- Lid and rear wall of the raised air vent on a mower's hood. The engine below draws its cooling air from above.
- Datum: x rearward from the vent's rear foot, y from the middle, z from the hood's upper face.
- A sheet skirt closes front and sides. Its upper inner edge is at z 54.8: front at x -479, sides at y ±190, with 58 mm front corners.
- At the rear the skirt is open. It leans from y ±214 at the hood to ±190 at the top.
- The tank's cap rises to z 49 under the lid and needs 5 mm.
- The machine's height limit is at z 115.
- Fingers and branches must stay out.
- Rain, sun, knocks. 300 a year.

Lid and rear wall have one straight edge in common, so I make them from one 1.2 mm DC01 blank with a single bend. That saves a weld along the most visible edge. The piece is then welded to skirt and hood, and coated with them.

- The lid meets the skirt's upper inner edge at z 54.8. This leaves 5.8 mm over the tank's cap and keeps the vent far below the height limit.
- The rear wall leans 8 mm forward on its way up and widens from 380 mm at the top to 427 at the foot, to meet the leaning sides.
- The grille has 17 rows of 14 holes, 7 mm across: 238 × 38.5 = 9,160 mm² for air. A 12 mm test finger can't enter.
- The rows are staggered, and the holes spread out toward the rear.

The model, in build123d:

```python
"""Vent top. x = 0 lies 248 ahead of the vent's rear foot, z = 0 lies 485 below the hood's upper face."""

from functools import cache
from build123d import *

TOP_Z = 485
SKIN_T = 1.2
VENT_Z = 541
VENT_FOOT, VENT_HEAD = (-295, 248, 214), (-231, 240, 190)  # front x, rear x and half width of the vent cover
VENT_R = 58
GRILLE_ROWS, GRILLE_COLUMNS, GRILLE_PITCH, GRILLE_D = 17, 14, 17.4, 7
GRILLE_X, GRILLE_STEP, GRILLE_GROWTH, GRILLE_STAGGER = -175, 15.5, 0.75, 13  # the holes spread out towards the rear


def outline(*corners):
    """A flat shape through corners (u, v) or (u, v, radius)."""
    with BuildSketch() as shape:
        Polygon(*[c[:2] for c in corners], align=None)
        for u, v, radius in [c for c in corners if len(c) == 3]:
            fillet(shape.vertices().sort_by_distance((u, v, 0))[0], radius)
    return shape.sketch


def bent(thick, *corners, radius=None):
    """The section of a bent sheet: one face runs through corners, the metal lies on its left. radius: inside the bends."""
    points = [Vector(c) for c in corners]
    ways = [(b - a).normalized() for a, b in zip(points, points[1:])]
    near, far = [], []
    for point, before, after in zip(points, ways[:1] + ways, ways + ways[-1:]):
        across = (before + after).rotate(Axis.Z, 90) * (thick / (1 + before.dot(after)))
        turn, inside = before.cross(after).Z, radius or thick
        radii = [[inside + thick], [inside]][::1 if turn > 0 else -1] if abs(turn) > 1e-6 else [[], []]
        near.append((point.X, point.Y, *radii[0]))
        far.append(((point + across).X, (point + across).Y, *radii[1]))
    return outline(*near, *far[::-1])


@cache
def vent_room():
    """The room under the vent cover."""
    with BuildPart() as room:
        front, rear, half = VENT_FOOT
        with BuildSketch(Plane.XZ):
            Polygon((front, TOP_Z), (rear, TOP_Z), (VENT_HEAD[1], VENT_Z - SKIN_T), (VENT_HEAD[0], VENT_Z - SKIN_T), align=None)
        extrude(amount=half + 1, both=True)
        with BuildSketch(Plane.YZ):
            Polygon((-half, TOP_Z), (half, TOP_Z), (VENT_HEAD[2], VENT_Z - SKIN_T), (-VENT_HEAD[2], VENT_Z - SKIN_T), align=None)
        extrude(amount=-front + 1, both=True, mode=Mode.INTERSECT)
        fillet([e for e in room.edges() if e.center().X < VENT_HEAD[0] - 1 and TOP_Z + 1 < e.center().Z < VENT_Z - 5], VENT_R)
    return room.part


lid = vent_room().faces().sort_by(Axis.Z)[-1]
knee = VENT_HEAD[1] - 6
with BuildPart() as top:
    extrude(lid, amount=SKIN_T)
    split(bisect_by=Plane.YZ.offset(knee), keep=Keep.BOTTOM)
    with BuildSketch(Plane.XZ):
        add(bent(SKIN_T, (VENT_FOOT[1], TOP_Z + 0.3), (VENT_HEAD[1], VENT_Z), (knee - 1, VENT_Z)))
    extrude(amount=VENT_HEAD[2], both=True)
    back = top.faces().filter_by(GeomType.PLANE).filter_by(lambda face: face.normal_at().X > 0.9).sort_by(SortBy.AREA)[-1]
    high = back.area / (2 * VENT_HEAD[2])
    with BuildSketch(Plane(back.center(), (0, 1, 0), back.normal_at())):  # the rear wall widens to meet the skirt
        Polygon((-VENT_FOOT[2] + 0.5, -high / 2), (VENT_FOOT[2] - 0.5, -high / 2), (VENT_HEAD[2], high / 2), (-VENT_HEAD[2], high / 2), align=None)
    extrude(amount=-SKIN_T)
    with BuildSketch(Plane.XY.offset(VENT_Z)):
        with Locations(*[(GRILLE_X - row % 2 * GRILLE_STAGGER + k * GRILLE_STEP + k * (k - 1) / 2 * GRILLE_GROWTH, (row - GRILLE_ROWS // 2) * GRILLE_PITCH)
                         for row in range(GRILLE_ROWS) for k in range(GRILLE_COLUMNS)]):
            Circle(GRILLE_D / 2)
    extrude(amount=-SKIN_T, mode=Mode.SUBTRACT)

result = top.part
```
